- The turning spindle to which a welding robot's tool is bolted. Heights run from the tool face into the robot.
- Tool: 68 h7 spigot, 5 long; six M4 on 55; a 4 mm pin on a 60 circle, 15° clockwise from an M4 thread as seen from the tool.
- Lip seal on 68 mm at 8 to 12.
- Crossed roller bearing, bore 60, at 14 to 27.
- Ring gear above the bearing: bore 47.5, six M3 threads on 52, reached only from the tool side. It must also hold the bearing's inner ring.
- A second seal runs on 47.5 mm at 55.
- A cable passes through. Its plastic bush, 44 outside, enters from the inner end until its collar lands on the spindle's end at 57, and snaps in with a bead 7 mm from the tool face.
- 6 kg tool, 34 N m peak, up to 504°/s.
- Make 400 a year.

Tool, two seals, bearing and gear must all share one axis. I turn every seat in one chucking, from C45 tube, so no second set-up can shift them. The part is blackened.

The 68 mm diameter runs on for 14 mm and does two jobs: the tool centres on its first 5 mm, and the lip seal runs further in. It ends in a shoulder for the bearing. The next seat is 60.01 mm, a light press, and stops at 26.8, just short of the bearing's far face. The ring gear therefore lands on the inner ring. Six M3 screws from the tool face pull gear, ring and shoulder together, with their heads sunk 3.5 mm so the tool sits flat.

Those screws stand on a 52 mm circle, halfway between the M4 threads on 55. The bore is 44 mm, which leaves 1.7 mm of wall in the long neck. A shallow groove at 5 to 8 mm catches the bush's bead.

CAD program (CadQuery, mm):

```python
"""Tool flange."""

import math
import cadquery as cq

PITCH = {3: 0.5, 4: 0.7, 5: 0.8, 6: 1, 8: 1.25, 10: 1.5, 16: 2, 25: 1.5}
DRILL_POINT = 140


def polar(radius, angle):
    return radius * math.cos(math.radians(angle)), radius * math.sin(math.radians(angle))


def ring(pcd, count, start=0):
    """Points on a bolt circle, at even steps."""
    return [polar(pcd / 2, start + 360 * k / count) for k in range(count)]


def turned(profile):
    """Revolves (radius, height) points about the Z axis."""
    return cq.Workplane("XZ").polyline(profile).close().revolve(360, (0, 0), (0, 1))


def drill(spots, d, depth, thread=0, sink=None):
    """The holes to cut upwards from the tool face."""
    r = (d - PITCH[d] if thread else d) / 2
    mouth, step = sink or (d, thread)
    wall = [(mouth / 2, -1), (mouth / 2, step), (r, step)] if step else [(r, -1)]
    tip = depth + r / math.tan(math.radians(DRILL_POINT / 2))
    hole = turned([(0, -1), *wall, (r, depth), (0, tip)]).val()
    return cq.Workplane("XY").pushPoints(spots).eachpoint(lambda loc: hole.moved(loc))


FLANGE_DROP = 78
HEAD_BOTTOM = -64
HOLLOW, TOOL_SPIGOT, TOOL_PCD, RING_PCD = 44, 68, 55, 52  # tool face: 68 h7, six M4 on 55
TOOL_PIN = (4, 14)
TOOL_PIN_AT = polar(30, 105)
SPINDLE_TUBE, SPIGOT_HEIGHT = 47.5, FLANGE_DROP + HEAD_BOTTOM
TOOL_FLANGE_OUTSIDE = [(33.5, 0), (TOOL_SPIGOT / 2 - 0.01, 0.5), (TOOL_SPIGOT / 2 - 0.01, SPIGOT_HEIGHT), (30.005, SPIGOT_HEIGHT), (30.005, 26.3), (29.5, 26.8),
                       (SPINDLE_TUBE / 2 - 0.015, 26.8), (SPINDLE_TUBE / 2 - 0.015, 56.5), (23.25, 57)]
TOOL_FLANGE_INSIDE = [(HOLLOW / 2 + 0.5, 0), (HOLLOW / 2, 0.5), (HOLLOW / 2, 56.5), (HOLLOW / 2 + 0.5, 57)]
BEAD_GROOVE = (44.8, 5, 8)  # diameter, from and to, in the tool flange's bore
TOOL_TAPS = drill(ring(TOOL_PCD, 6, 30), 4, 12, thread=9.5)
TOOL_DOWEL = drill([TOOL_PIN_AT], TOOL_PIN[0], 8)  # H7
RING_HOLES = drill(ring(RING_PCD, 6), 3.4, 28, sink=(6, 3.5))

groove, start, end = BEAD_GROOVE
bead = cq.Workplane("XY", origin=(0, 0, start)).circle(groove / 2).extrude(end - start)

result = (
    turned(TOOL_FLANGE_OUTSIDE + TOOL_FLANGE_INSIDE[::-1])
    .cut(bead)
    .cut(TOOL_TAPS)
    .cut(RING_HOLES)
    .cut(TOOL_DOWEL)
)
```
